A 7 kg robotic mower drives on two of these tyres over wet grass and soil, on slopes up to 40%, and stays outdoors all season. The tyre fits a plastic rim 36 mm wide, with a seat that tapers from 88 mm at its inboard end to 87.4 mm at its outboard end. Inboard the rim has a flange 94 mm across and 2.5 mm thick; outboard a 92 mm cover disc takes up the last 3.5 mm of width. Eight keys, about 1.5 mm high, run along the seat; they are 3 mm wide at their outboard end and 3.5 mm at the flange. The axle is 62 mm above the ground, and peak torque is 4.2 Nm. A caretaker must be able to change the tyre without glue. Yearly need: 8,000.

Grip and weather decide the material: EPDM stands sun and ozone, and it stretches onto the rim without glue. The bore is 87.2 mm, a stretch of 0.9% at the flange that falls to 0.2% at the disc; flange and disc hold the tyre sideways.

That light stretch alone would not be trusted with the torque, so eight notches, 3.3 mm wide, take the rim's keys. Near the flange each key squeezes the rubber by up to 0.2 mm, which it bears easily. Each key carries 4.2 Nm / 0.0445 m / 8 = 12 N, little for rubber over some 25 mm of length.

The tread has 16 lugs across it, 6 mm high and 5 mm wide, 24 mm apart at their tips, so that they press into turf and leave wide gaps for soil to fall out. Low blocks stand between them. The body under the lugs is 12.4 mm thick with rounded shoulders. It is pressed in a mould that parts round the middle of the tread, so both halves draw straight off the lugs.

The model, in CadQuery:

```python
"""Rear tyre, drawn about its middle: z runs along the axle, outboard."""

import cadquery as cq

SKIN = 2.5
WHEEL_R = 62
TYRE_W = 36
TYRE_R = 56
DISC_R = 46
LUGS, LUG_W = 16, 5
KEYS = 8
KEY_W = 3
KEY_H = 1.5

half, seat, recess = TYRE_W / 2, DISC_R - 2.4, DISC_R + 1.2

lug = (
    cq.Workplane("XY")
    .box(2 * (WHEEL_R - TYRE_R - 1), LUG_W, TYRE_W - 1.5)
    .edges(">X and |Y")
    .fillet(2)
    .translate((TYRE_R + 1, 0, 0))
)
lugs = (
    cq.Workplane("XY")
    .polarArray(0, 0, 360, LUGS)
    .eachpoint(lambda loc: lug.val().moved(loc))
)
blocks = (
    cq.Workplane("XY")
    .polarArray(TYRE_R, 180 / LUGS, 360, LUGS)
    .box(3, LUG_W, 10)
)
keys = (
    cq.Workplane("XY")
    .polarArray(seat, 0, 360, KEYS)
    .box(2 * KEY_H + 0.4, KEY_W + 0.3, TYRE_W)
)

section = (
    cq.Sketch()
    .polygon([
        (seat, SKIN - half),
        (recess, SKIN - half),
        (recess, -half),
        (TYRE_R, -half),
        (TYRE_R, half),
        (recess, half),
        (recess, half - 3.5),
        (seat, half - 3.5),
        (seat, SKIN - half),
    ])
    .vertices(">X")
    .fillet(7)
)
tyre = (
    cq.Workplane("XZ")
    .placeSketch(section)
    .revolve(360, (0, 0, 0), (0, 1, 0))
    .union(lugs)
    .union(blocks)
    .cut(keys)
)

result = tyre
```
